A wafer robot's first link joins a shaft to an elbow post 192 mm away and houses their belt, changed from below. Depths count from its upper face: the shaft's 35 mm pilot enters 4 mm, with six M4 screws and a 4 mm dowel on 42 mm; an 84 mm pulley turns from 6 to 26 mm; the post has a 16 mm pilot and a flange at 5 mm, with four M4 screws and a 3 mm dowel on 31 mm, dowels midway between screws; round it a 53 mm hub flange, which the 2.4 mm belt must pass, ends at 29 mm, 0.5 mm above the closing cap's 2 mm lip; the idler seats at 9.3 mm, 126.5 mm along and 15.7 mm aside. An 8 mm stop pin, 34 mm along, takes 235 N; the elbow stays within 255 mm radius; 300 a year, at 1e-7 mbar.

I mill the link from 6061-T6 plate as a trough that opens downward, so the belt can be reached without taking the link off its shaft. Bare aluminium suits the vacuum and keeps the moving arm light.

The room inside follows what turns in it: 86 mm wide round the pulley, and 59 mm round the elbow, where 3 mm beside the hub flange let the belt through. Walls of 8 mm make the outside 102 and 75 mm wide, and hold the threads for cover and elbow cap. The elbow end then reaches 192 + 37.5 = 229.5 mm. The depth is 29 + 0.5 + 2 = 31.5 mm.

The stop pin is pressed into the 5 mm deck. Across the idler's place a rib 26 mm wide thickens it to 9.3 mm, so the idler's axle needs no long stem. Both pilot bores are cut in one set-up, which keeps the joints 192 mm apart.

The part in build123d (millimetres):

```python
"""First link. z = 0 on its deck; the belt room opens downward."""

import math
from collections import namedtuple
from build123d import *

Bearing = namedtuple("Bearing", "bore outside width balls", defaults=[0])
Belt = namedtuple("Belt", "pitch land back gap relief_d relief_rise")
Groove = namedtuple("Groove", "width depth")
Post = namedtuple("Post", "pilot flange flange_t shoulder")
Screws = namedtuple("Screws", "standard d length places thread_depth vented", defaults=[0, False])
Stage = namedtuple("Stage", "belt root_teeth tip_teeth belt_teeth belt_w idler timing")
PRESS_SEAT = {3: 2.98, 4: 3.97, 8: 7.97}  # reamers for pressed pins: under size by twice the hole's tolerance or more
RUNNING_GAP = 0.5
FINE_EDGE = 0.3
CAP_SCREW, SUNK_SCREW, BUTTON_SCREW = "ISO4762", "ISO10642", "ISO7380"
PITCH = {2: 0.4, 2.5: 0.45, 3: 0.5, 4: 0.7, 5: 0.8}
CLEARANCE = {2: 2.4, 2.5: 2.9, 3: 3.4, 4: 4.5, 5: 5.5}
SUNK_HEAD = 2.24
DOWEL_D = 3
DOWEL_SINK = 5
REAM_STOCK, REAM_RUN = 0.2, 0.6  # a reamed hole is drilled this much smaller and deeper
LINK = 192  # shoulder to elbow, and elbow to wrist
OUTER_PILOT_D = 35
SHOULDER_RING_T = 5
SHOULDER_DISC_T = 3
FIRST_ROOT_D = 102
FIRST_TIP_D = 75
FIRST_H = 31.5
FIRST_WALL, FIRST_DECK, FIRST_CIRCLE = 8, 5, 42
FIRST_COVER_MARGIN, FIRST_COVER_ANGLE, FIRST_COVER_ROWS = 5, 135, (18, 95, 172)  # its button-head screws
ELBOW_CAP_SCREW_R, ELBOW_CAP_ANGLES = 33, (25, 75)
RIB_W, RIB_FILLET = 26, 4  # across the first belt's room, over the idler
DISC_Z = -SHOULDER_RING_T - RUNNING_GAP
FIRST_Z = DISC_Z - SHOULDER_DISC_T
FIRST_TAPER = math.degrees(math.asin((FIRST_ROOT_D - FIRST_TIP_D) / 2 / LINK))
ELBOW_POST = Post(16, 42, 5, 23.5)
ELBOW_POST_CIRCLE = 31
LINK_DOWEL_D = 4
STOP_R = 34
STOP_D = 8
GT3 = Belt(pitch=3, land=0.38, back=0.9, gap=Groove(1.8, 1.15), relief_d=3, relief_rise=0.9)  # works at 20 N a mm of width
FIRST_STAGE = Stage(GT3, root_teeth=84, tip_teeth=42, belt_teeth=194, belt_w=12, idler=(130, 15.7), timing=1.3)
FIRST_FACE_Z, FIRST_FACE_H = -20, 13  # the pulleys' toothed faces run down from this level; levels (_Z) count from 8.5 above the deck's upper face
IDLER = Bearing(15, 24, 5)
FIRST_IDLERS = 3
ECCENTRIC = 3.5  # its throw lengthens the belts' ways by 2 or more; length tolerance and stretch take 1.4
IDLER_SPACER_T = 1.2
FIRST_RIB_Z = FIRST_FACE_Z + (FIRST_IDLERS * IDLER.width - FIRST_FACE_H) / 2 + IDLER_SPACER_T


def polar(r, angle):
    return r * math.cos(math.radians(angle)), r * math.sin(math.radians(angle))


def circle(d, count, first=0):
    return [polar(d / 2, first + 360 * k / count) for k in range(count)]


def both_sides(points):
    return points + [(x, -y) for x, y in points if y]


def first_cover_places():
    r, slope = FIRST_ROOT_D / 2 - FIRST_COVER_MARGIN, math.radians(FIRST_TAPER)
    return both_sides([polar(r, FIRST_COVER_ANGLE)] + [(x, round(r / math.cos(slope) - x * math.tan(slope), 1)) for x in FIRST_COVER_ROWS])


def elbow_cap_places():
    return both_sides([polar(ELBOW_CAP_SCREW_R, angle) for angle in ELBOW_CAP_ANGLES])


def idler_pivot(stage):
    x, y = stage.idler
    return x - ECCENTRIC, y


CENTRE = [(0, 0)]
FIRST_SCREWS = Screws(CAP_SCREW, 4, 16, circle(FIRST_CIRCLE, count=6), thread_depth=9.5, vented=True)
FIRST_IDLER_SCREW = Screws(SUNK_SCREW, 3, 16, [idler_pivot(FIRST_STAGE)], thread_depth=7.5, vented=True)
FIRST_COVER_SCREWS = Screws(BUTTON_SCREW, 2.5, 8, first_cover_places(), thread_depth=7, vented=True)
ELBOW_CAP_SCREWS = Screws(SUNK_SCREW, 3, 12, elbow_cap_places(), thread_depth=6.5, vented=True)
ELBOW_POST_SCREWS = Screws(SUNK_SCREW, 4, 10, circle(ELBOW_POST_CIRCLE, count=4, first=45))
FIRST_DOWEL = polar(FIRST_CIRCLE / 2, 30)
ELBOW_POST_DOWEL = polar(ELBOW_POST_CIRCLE / 2, 0)
DOWNWARD = (Align.CENTER, Align.CENTER, Align.MAX)
FLIP = Rot(180, 0, 0)
LINK_TIP = Pos(LINK, 0)


def level(z):
    """A face that looks up."""
    return Pos(0, 0, z)


def underside(z):
    """A face that looks down."""
    return Pos(0, 0, z) * FLIP


def on(face, points):
    return [Pos(point) * face for point in points]


def drilled(face, points, d, depth):
    with Locations(*on(face, points)):
        Cylinder(d / 2, depth, align=DOWNWARD, mode=Mode.SUBTRACT)


def tapped(face, screws):
    """Blind threads, with the tap drill three pitches deeper."""
    drilled(face, screws.places, screws.d, screws.thread_depth)
    drilled(face, screws.places, screws.d - PITCH[screws.d], screws.thread_depth + 3 * PITCH[screws.d])


def cleared(face, screws, depth):
    drilled(face, screws.places, CLEARANCE[screws.d], depth)


def countersunk(face, screws, depth):
    cleared(face, screws, depth)
    with Locations(*on(face, screws.places)):
        Cone(screws.d / 2, SUNK_HEAD * screws.d / 2, (SUNK_HEAD - 1) * screws.d / 2, align=DOWNWARD, mode=Mode.SUBTRACT)


def reamed(face, points, d, depth):
    drilled(face, points, d, depth)
    drilled(face, points, round(d) - REAM_STOCK, depth + REAM_RUN)


def dowel_seat(face, points, d=DOWEL_D, depth=DOWEL_SINK):
    reamed(face, points, PRESS_SEAT[d], depth)


def break_outline(part, *ends):
    """Chamfers the outer edge of the lowest (0) and the highest (-1) face."""
    faces = part.faces().filter_by(Plane.XY).sort_by(Axis.Z)
    chamfer([edge for end in ends for edge in faces[end].outer_wire().edges()], FINE_EDGE)


def beside_the_rib(room, stage):
    """The two ends of a belt room, which go up to the deck."""
    x, _ = idler_pivot(stage)
    with BuildSketch() as ends:
        add(room)
        with Locations((x, 0)):
            Rectangle(RIB_W, FIRST_ROOT_D, mode=Mode.SUBTRACT)
        fillet(ends.vertices().filter_by_position(Axis.X, x - RIB_W, x + RIB_W), RIB_FILLET)
    return ends.sketch


def first_outline(inset=0):
    root, tip = FIRST_ROOT_D / 2 - inset, FIRST_TIP_D / 2 - inset
    (ax, ay), (bx, by) = polar(root, 90 - FIRST_TAPER), polar(tip, 90 - FIRST_TAPER)
    with BuildSketch() as outline:
        with BuildLine():
            ThreePointArc((ax, ay), (-root, 0), (ax, -ay))
            Line((ax, -ay), (LINK + bx, -by))
            ThreePointArc((LINK + bx, -by), (LINK + tip, 0), (LINK + bx, by))
            Line((LINK + bx, by), (ax, ay))
        make_face()
    return outline.sketch


room, rib, deck, rim = first_outline(FIRST_WALL), FIRST_RIB_Z - FIRST_Z, level(0), underside(-FIRST_H)
with BuildPart() as link:
    extrude(first_outline(), -FIRST_H)
    break_outline(link.part, 0, -1)
    extrude(level(rib) * room, -FIRST_H, mode=Mode.SUBTRACT)
    extrude(level(-FIRST_DECK) * beside_the_rib(room, FIRST_STAGE), -FIRST_H, mode=Mode.SUBTRACT)
    countersunk(deck, FIRST_IDLER_SCREW, -rib)
    tapped(rim, FIRST_COVER_SCREWS)
    drilled(deck, CENTRE, OUTER_PILOT_D, FIRST_DECK)
    cleared(deck, FIRST_SCREWS, FIRST_DECK)
    drilled(deck, [FIRST_DOWEL], LINK_DOWEL_D, FIRST_DECK)
    dowel_seat(deck, [(STOP_R, 0)], STOP_D, FIRST_DECK)
    with Locations(LINK_TIP):
        drilled(deck, CENTRE, ELBOW_POST.pilot, FIRST_DECK)
        countersunk(deck, ELBOW_POST_SCREWS, FIRST_DECK)
        drilled(deck, [ELBOW_POST_DOWEL], DOWEL_D, FIRST_DECK)
        tapped(rim, ELBOW_CAP_SCREWS)

result = link.part
```
